This piece is the frame of a 17 kg waterjet cutting head and carries its vertical rotary drive. 200 a year.

Datum: drive axis, underside z = 0, x toward the motor.
- Slide face at y = -65: four M8 at x = 26.5 ± 60, z = 23 ± 12; 6 mm dowels at x = 26.5 ± 60, z = 23.
- Reducer from below: body 74 mm, twelve M3 on an 84 mm circle, first at 0 degrees.
- Seal housing below: four M6 on 115 mm, first at 74 degrees.
- Pulleys 49.2 mm at x = 0 and 37.8 mm at x = 70.25, between z = 18.4 and 37.6, with their belt. The motor's shaft ends at z = 18.
- Motor plate 64 x 92 x 7.94 mm at x = 70.25, top at z = 48, sliding 1.5 mm each way along x; M5 at ±20, ±39 from its centre.
- Gasketed cover at z = 46: M6 at x = 26.5 ± 81, y = ±55; two 5 mm dowels, at (76.5, 58) and (-23.5, -58).
- M5 at (-44, 0) and earth M4 at (12, -43), from above.
- Peak torque 56 N m; wet surroundings.

Everything in the drive is located from this piece, so I make it one solid block rather than a bolted frame. 6061-T6 keeps it near 2 kg. At 200 a year it is milled from plate, with no casting pattern.

The outline is 188 x 130 mm with 22 mm corners, which leaves 4 mm of metal outside the cover's M6 threads. The reducer's 74 mm seat is bored H7 right through. A 54 mm wide slot for the belt goes 29 mm down from the top and ends 1 mm under the motor's shaft.

That leaves a 17 mm floor. One of the M6 holes for the seal housing lies under the pocket, so these holes are threaded only 11.5 mm deep. Its drill point then stops about 1 mm short of the pocket, and spray has no way in.

The motor plate's bed is 67 x 92.4 mm: 1.5 mm of travel each way along the belt and 0.2 mm of play at each side, so its walls guide the plate while the belt is tensioned.

CAD program (build123d, mm):

```python
"""C case."""

from math import radians, tan
from build123d import *

PITCH = {3: 0.5, 4: 0.7, 5: 0.8, 6: 1, 8: 1.25}
TAP_DRILL = {3: 2.5, 4: 3.3, 5: 4.2, 6: 5, 8: 6.8}
TAP_DEPTH, RUN_OUT = {3: 10, 4: 11.5, 5: 13, 6: 15, 8: 18}, 3  # blind threads, and the pitches that the drill goes deeper
DRILL_POINT = tan(radians(31)) / 2  # length of a 118 degree point, in diameters
LEAD_IN = 0.5
DOWEL_FIT, REAM_RUN_OUT = 0.02, 1  # the cover's dowel holes are reamed 0.02 under; the drill goes 1 deeper than the reamer
ROUND = 1
CASE_L, CASE_W, CASE_H, CASE_R, CASE_X, CASE_Z = 188, 130, 46, 22, 26.5, 311
BELT_POCKET_W, BELT_POCKET_DEPTH = 54, 29
MOUNT_PITCH, MOUNT_DOWEL = (120, 24), (6, 12)  # four M8 and two 6 H7 in the back, for the Z slide
CASE_EARTH = (12, -43)
COVER_SCREWS = [(CASE_X + i * 81, j * 55) for i in (-1, 1) for j in (-1, 1)]
COVER_DOWELS, COVER_PIN = [(CASE_X + i * 50, i * 58) for i in (-1, 1)], (5, 16)  # place the cover on the drive axis
C_MOTOR_X = 70.25  # centres of the 267 belt
NOSE_SCREWS = (57.5, 4, 74)  # radius, number, first angle
NOSE_THREAD = 11.5  # stays blind under the belt pocket
STAY_X = -44
C_GEAR = dict(od=95, flange=8, bolts=(42, 12, 0), body=74, depth=25.5, out_z=19, length=51.5, bore=21, shaft=26,
              out_d=62, pilot=36, out_bolts=(23, 8, 22.5), out_m=4, in_d=34, in_bolts=(13.75, 6, 0), in_z=31.5)
C_PLATE = dict(size=(64, 92, 7.94), r=8, m=5, slots=[(i * 20, j * 39) for i in (-1, 1) for j in (-1, 1)])
C_MOTOR_Z = 359
TAKE_UP = 1.5
PLATE_PLAY = 0.4
C_PLATE_Z = C_MOTOR_Z - C_PLATE["size"][2]
FLIP = Rot(180, 0, 0)
BACK = Rot(90, 0, 0)


def up(z):
    return Pos(0, 0, z)


def circle_of(pattern, z=0):
    """The places on a bolt circle (radius, number, first angle, and the step if they don't go all round)."""
    radius, count, first, *step = pattern
    step = step[0] if step else 360 / count
    return [Rot(0, 0, first + k * step) * Pos(radius, 0, z) for k in range(count)]


def at(points, z=0):
    return [Pos(x, y, z) for x, y in points]


def under(places):
    """The same places, entered from below."""
    return [place * FLIP for place in places]


def profile(*points):
    """A section in the XZ plane; for a turned piece, (radius, height) points."""
    with BuildSketch(Plane.XZ) as section:
        with BuildLine():
            Polyline(*points, close=True)
        make_face()
    return section.sketch


def round_cut(places, *points):
    """Takes a turned form, given as (radius, height) points, out at each place."""
    with BuildPart(mode=Mode.PRIVATE) as form:
        revolve(profile(*points), Axis.Z)
    add([place * form.part for place in places], mode=Mode.SUBTRACT)


def seat(places, d, depth):
    """A bore with a lead-in."""
    r = d / 2
    round_cut(places, (0, 0), (r + LEAD_IN, 0), (r, -LEAD_IN), (r, -depth), (0, -depth))


def blind(places, d, depth, drill, run_out):
    """A tapped or reamed hole over the deeper one of its drill."""
    end = depth + run_out
    round_cut(places, (0, 0), (d / 2, 0), (d / 2, -depth), (drill / 2, -depth), (drill / 2, -end), (0, -end - DRILL_POINT * drill))


def tapped(places, m, depth=None):
    blind(places, m, depth or TAP_DEPTH[m], TAP_DRILL[m], RUN_OUT * PITCH[m])


def reamed(places, d, depth):
    blind(places, d, depth, ream_drill(d), REAM_RUN_OUT)


def tight(pin):
    """Diameter and depth of the hole that a dowel is pressed into."""
    return pin[0] - DOWEL_FIT, pin[1] / 2


def ream_drill(d):
    return round(d - 0.2, 1)


def case_outline():
    with BuildSketch() as outline:
        with Locations((CASE_X, 0)):
            RectangleRounded(CASE_L, CASE_W, CASE_R)
    return outline.sketch


def belt_pocket():
    with BuildSketch() as pocket:
        with Locations((C_MOTOR_X / 2, 0)):
            SlotCenterToCenter(C_MOTOR_X, BELT_POCKET_W)
    return pocket.sketch


def plate_bed(plate, x):
    """The motor plate slides in it to tension the belt."""
    length, width, _ = plate["size"]
    with BuildSketch() as bed:
        with Locations((x, 0)):
            RectangleRounded(length + 2 * TAKE_UP, width + PLATE_PLAY, plate["r"])
    return bed.sketch


def mount_holes(*rows):
    """Places in the case's back: rows -1 and 1 take the screws, row 0 the dowels."""
    back = Pos(CASE_X, -CASE_W / 2, CASE_H / 2) * BACK
    return [back * Pos(i * MOUNT_PITCH[0] / 2, j * MOUNT_PITCH[1] / 2) for i in (-1, 1) for j in rows]


def plate_screws(plate, x, z):
    return [Pos(x, 0) * place for place in at(plate["slots"], z)]


ledge = C_PLATE_Z - CASE_Z
with BuildPart() as case:
    extrude(case_outline(), CASE_H)
    chamfer(case.edges().group_by(Axis.Z)[0], ROUND)
    # Reducer seat H7, belt pocket and the motor plate's bed
    seat([FLIP], C_GEAR["body"], CASE_H)
    extrude(up(CASE_H) * belt_pocket(), -BELT_POCKET_DEPTH, mode=Mode.SUBTRACT)
    extrude(up(ledge) * plate_bed(C_PLATE, C_MOTOR_X), CASE_H, mode=Mode.SUBTRACT)
    tapped(plate_screws(C_PLATE, C_MOTOR_X, ledge) + [Pos(STAY_X, 0, CASE_H)], 5)
    tapped(at(COVER_SCREWS, CASE_H), 6)
    tapped(at([CASE_EARTH], CASE_H), 4)
    reamed(at(COVER_DOWELS, CASE_H), *tight(COVER_PIN))
    tapped(under(circle_of(C_GEAR["bolts"])), 3)
    tapped(under(circle_of(NOSE_SCREWS)), 6, NOSE_THREAD)
    tapped(mount_holes(-1, 1), 8)
    reamed(mount_holes(0), *MOUNT_DOWEL)

result = case.part
```
